- The sliding plate that shuts a hopper's outlet.
- Datum: the outlet's centre, gate shut. It opens 150 mm towards -x.
- Outlet: 115 mm square, ringed by a felt seal 150 mm square outside, which is squeezed 0.8 mm.
- It slides on two 12 mm bars whose outer faces lie against channel webs 220 mm apart.
- An actuator pulls 800 N on a lug welded underneath at x = -130.
- Switches above, at x = -255 and -405 and y = -97, must see a 10 x 5 mm magnet in the shut and open positions.
- Load: up to 50 kg of powder on the outlet. The seal must stay closed under it.
- No rust. 40 a year.

The seal sets the thickness. Between the bars the plate spans 196 mm, and 500 N in the middle bends 6 mm of 304 by about 0.1 mm. The felt is squeezed by 0.8 mm, so it stays shut. The stress is only 19 MPa.

The plate is laser-cut, 218 mm wide, which leaves 1 mm at each web. It reaches from x = -130, where the lug is welded, to 85, so the whole felt ring lies on it when shut. Open, its front edge stands at -65. That clears the outlet by 7.5 mm, and the flat behind its bevel still lies under the last 5 mm of the felt, which wipes it on every stroke.

The top front edge has a bevel over the full width, 5 mm long and 1.5 mm deep, milled after the plate is cut and left with no burr. Free felt hangs 0.8 mm below the plate's top, so each closing stroke would drive a square edge into the front strip of the ring and tear it. The bevel's low edge passes 0.7 mm under the felt, and its slope then presses the felt up. The flat still reaches x = 80 when shut, past the felt's end at 75.

The first switch is 125 mm behind the lug. A 30 mm wide finger, part of the same blank, carries the magnet out to it, in a 10.2 mm hole at x = -255. A full-width plate would only add weight there.

The model, in build123d:

```python
"""Gate."""

from build123d import *

DOWN = (Align.CENTER, Align.CENTER, Align.MAX)
X = Vector(1, 0, 0)
Y = Vector(0, 1, 0)
Z = Vector(0, 0, 1)


def both(size, middle=0):
    return middle - size, middle + size


def facing(normal, across):
    """Places on faces that look one way: local z is the normal, and on upright faces local y is up."""
    return lambda x=0, y=0, z=0: Plane((x, y, z), across, normal).location


top = facing(Z, X)
gate_stroke = 150
gate_w = 220
gate_t = 6
gate_shut = (-130, 85)
gate_bevel = (5, 1.5)  # length and depth; it runs in under the felt, which hangs 0.8 below the gate's top
switch_xs = both(gate_stroke / 2, -330)
magnet, finger_w = (10, 5), 30  # a finger of the gate carries the magnet from switch to switch
magnet_at = (switch_xs[1], finger_w / 2 - gate_w / 2)


def holes(face, points, d, depth):
    with Locations(*[face * Pos(*p) for p in points]):
        Cylinder(d / 2, depth, align=DOWN, mode=Mode.SUBTRACT)


def outline(corners, radius=0):
    with BuildSketch() as shape:
        turn = sum(a[0] * b[1] - a[1] * b[0] for a, b in zip(corners, corners[1:] + corners[:1]))
        Polygon(*corners[:: 1 if turn > 0 else -1], align=None)
        if radius:
            fillet(shape.vertices(), radius)
    return shape.sketch


(heel, nose), side, tip = gate_shut, gate_w / 2 - 1, magnet_at[0] - finger_w / 2
with BuildPart() as part:
    extrude(outline([(tip, -side), (nose, -side), (nose, side), (heel, side), (heel, finger_w - side), (tip, finger_w - side)], 4), gate_t)
    holes(top(z=gate_t), [magnet_at], magnet[0] + 0.2, gate_t)
    split(bisect_by=Plane((nose - gate_bevel[0], 0, gate_t), Y, (gate_bevel[1], 0, gate_bevel[0])), keep=Keep.BOTTOM)

result = part.part
```
